Last gear of a small wheel drive, fixed on the wheel's shaft. 120,000 a year.

It is driven by a 12-tooth pinion: module 0.5, 20° pressure angle, profile shift +0.3. Centres are 11.5 apart, and the reduction is 34 to 12.

Heights are from the top of the disc under that pinion:
- the pinion's teeth run from 0 to 5.0;
- the disc overlaps your gear in plan, so stay above 0;
- the housing's lid is at 5.8.

The shaft is steel, 4 mm, with a knurled end that is 3.96 across and stops at 5.0. The gear must not slip on it.

Torque is 0.08 N·m in running, both ways, and 0.3 N·m when the wheel is stalled. Speed is 80 rpm. The housing is closed and greased once for life.

The stalled wheel sets the material. At a pitch radius of 8.5 mm, 0.3 N·m is 35 N on the teeth. If one tooth takes it all at its tip, 1 mm above a root 0.78 thick, the root sees 6 × 35 × 1 / (4.5 × 0.78²) = 77 MPa. That is more than plain acetal stands, so I choose PA6 with 30% glass. In running the figure is about 20 MPa.

The 34 teeth have a shift of −0.3, which matches the pinion's +0.3 and keeps the centres at 11.5. The face is 4.5 wide, from 0.5 to 5.0, so it clears the disc and still meshes over its whole width.

The gear is moulded. Both sides are recessed by 1.2, which leaves a 2.1 web and a rim of about 1.5 under the teeth, so that no section is thick enough to sink. The 3.92 bore is pressed over the knurl, which carries the torque.

CAD program (FreeCAD, mm):

```python
"""Output gear. z = 0 is its lower face, 0.5 above the top of the disc."""

import math
import FreeCAD as App
import Part
from FreeCAD import Vector

MODULE, SHIFT, BACKLASH = 0.5, 0.3, 0.08
WHEEL_T = 34
LONG_W = 4.5
AXLE_D = 4


def polar(r, degrees):
    return Vector(r * math.cos(math.radians(degrees)), r * math.sin(math.radians(degrees)), 0)


def pocket(outer_d, inner_d, z0, z1):
    low, high = min(z0, z1), abs(z1 - z0)
    outer = Part.makeCylinder(outer_d / 2, high, Vector(0, 0, low))
    return outer.cut(Part.makeCylinder(inner_d / 2, high, Vector(0, 0, low)))


def lead_in(d, size=0.3):
    """Chamfers the mouth, at z = 0, of a hole that runs up."""
    high = size + 0.1
    return Part.makeCone(d / 2 + size, d / 2 + size - high, high)


def toothed(teeth, shift):
    """Involute spur gear, 20 degrees, with a tooth on +x and rounded roots."""
    pitch, pressure = MODULE * teeth / 2, math.radians(20)
    base, tip, root = pitch * math.cos(pressure), pitch + MODULE * (1 + shift), pitch - MODULE * (1.25 - shift)
    involute = lambda a: math.tan(a) - a
    thick = MODULE * (math.pi / 2 + 2 * shift * math.tan(pressure)) - BACKLASH
    half = lambda r: math.degrees(thick / (2 * pitch) + involute(pressure) - involute(math.acos(min(base / r, 1))))
    foot = root + 0.24 * MODULE
    flank, step = (foot, (max(foot, base) + tip) / 2 - 0.1, tip), 360 / teeth
    edges = []
    for middle in (k * step for k in range(teeth)):
        edges.append(Part.Arc(*(polar(r, middle - half(r)) for r in flank)).toShape())
        edges.append(Part.Arc(*(polar(tip, middle + f * half(tip)) for f in (-1, 0, 1))).toShape())
        edges.append(Part.Arc(*(polar(r, middle + half(r)) for r in flank[::-1])).toShape())
        edges.append(Part.Arc(polar(foot, middle + half(foot)), polar(root, middle + step / 2), polar(foot, middle + step - half(foot))).toShape())
    return Part.Face(Part.Wire(edges))


bore = AXLE_D - 0.08

gear = toothed(WHEEL_T, -SHIFT).extrude(Vector(0, 0, LONG_W))
gear = gear.cut(pocket(12.4, bore + 4, 0, 1.2))
gear = gear.cut(pocket(12.4, bore + 4, LONG_W, LONG_W - 1.2))
gear = gear.cut(Part.makeCylinder(bore / 2, LONG_W))
gear = gear.cut(lead_in(bore))

result = gear
Part.show(result)
```
